Job: join a robot arm, a handle and a pendant bracket to the top of a column. Datum: the arm's axis, y to the rear.

- Column cap below, a half round of radius 59.5 running back to y = 81: M8 threads at (±28, ±23), 8 mm dowels at (0, ±47) standing 10 proud, a 24 mm cable hole at (0, −5).
- Arm base above, 140 across with a 92 bore: eight M6 on a 127 circle, the first on the x axis, and two 6 mm dowels on that circle at 22.5° and 202.5°. The M8 heads must lie inside the bore.
- Handle below: M6 at (±70, 118) and (±70, 156).
- Bracket above: M6 at (±45, 153). It hangs down from y = 193.

An emergency stop gives 300 N m about the axis and 400 N m of tilt. Hands touch the edges; the part is too long for our drum.

Everything bolts to one flat piece, so it is laser-cut S235, 12 mm thick: two diameters of thread for every M6, and no nuts.

The twist goes through the two 8 mm dowels, 94 mm apart: 300 / 0.094 = 3.2 kN on each, or 3,200 / (8 × 10) = 40 MPa in the hole. The four M8 only clamp. At 400 N m of tilt their rows, 46 mm apart, see 400 / 0.046 / 2 = 4.3 kN a screw.

The outline is 160 mm wide, 10 mm past the arm's base on each side, and 245 mm long, from 80 ahead of the axis to 165 behind it. That takes in the handle's and the bracket's screws and stays clear of the bracket where it hangs down. The front corners have a 60 mm radius. Threads and dowel holes are made in one jig, so arm and column share one reference. The outer edge is chamfered 0.5 mm on both faces on the mill.

The model, in FreeCAD:

```python
"""Top plate. The arm's axis, the brief's datum, stands here at x = 0, y = 213; the underside is z = 0."""

import FreeCAD as App
import Part
from FreeCAD import Vector

PLATE_BREAK = 0.5
COLUMN_Y = 213
TOP_T = 12
TOP_W = 160
TOP_Y = (133, 378)
TOP_R = 60
TOP_SCREWS = [(x, y) for y in (190, 236) for x in (28, -28)]
TOP_PINS = [(0, COLUMN_Y + y) for y in (47, -47)]
TOP_PIN = (8, 20)
TOP_PORT = 24
TOP_PORT_Y = 208
HANDLE_Y = 350
BLOCK_X = 70
BLOCK_PITCH = 38
HOLDER_SCREWS = [(x, 366) for x in (45, -45)]
BASE_PCD = 127
BASE_BOLTS = 8
DOWEL_PHASE = 22.5
PIN_TIGHT = 0.02
DOWEL_TIGHT = 6 - PIN_TIGHT
CLEAR = {2.5: 2.9, 3: 3.4, 4: 4.5, 5: 5.5, 6: 6.6, 8: 9}


def circle_of(pcd, count, phase=0):
    return [App.Rotation(Vector(0, 0, 1), phase + k * 360 / count).multVec(Vector(pcd / 2, 0, 0)) for k in range(count)]


BLOCK_SCREWS = [(way * BLOCK_X, HANDLE_Y + y) for way in (1, -1) for y in (BLOCK_PITCH / 2, -BLOCK_PITCH / 2)]
ARM_AXIS = Vector(0, COLUMN_Y, 0)


def upright_edges(shape, y):
    """The vertical edges that stand at y."""
    return [
        e for e in shape.Edges
        if abs(e.CenterOfMass.y - y) < 0.01 and abs(e.CenterOfMass.z - TOP_T / 2) < 0.01
    ]


def holes(places, radius):
    return [Part.makeCylinder(radius, TOP_T + 2, Vector(at[0], at[1], -1)) for at in places]


plate = Part.makeBox(TOP_W, TOP_Y[1] - TOP_Y[0], TOP_T, Vector(-TOP_W / 2, TOP_Y[0], 0))
plate = plate.makeFillet(TOP_R, upright_edges(plate, TOP_Y[0]))
plate = plate.makeFillet(3, upright_edges(plate, TOP_Y[1]))

rims = [e for e in plate.Edges if abs(e.CenterOfMass.z - TOP_T / 2) > TOP_T / 2 - 0.01]
plate = plate.makeChamfer(PLATE_BREAK, rims)

cuts = holes([(0, TOP_PORT_Y)], TOP_PORT / 2)
cuts += holes(TOP_SCREWS, CLEAR[8] / 2)
cuts += holes(TOP_PINS, TOP_PIN[0] / 2)
cuts += holes([ARM_AXIS + at for at in circle_of(BASE_PCD, BASE_BOLTS)], 3)
cuts += holes([ARM_AXIS + at for at in circle_of(BASE_PCD, 2, DOWEL_PHASE)], DOWEL_TIGHT / 2)
cuts += holes(BLOCK_SCREWS + HOLDER_SCREWS, 3)

result = plate.cut(cuts)
Part.show(result)
```
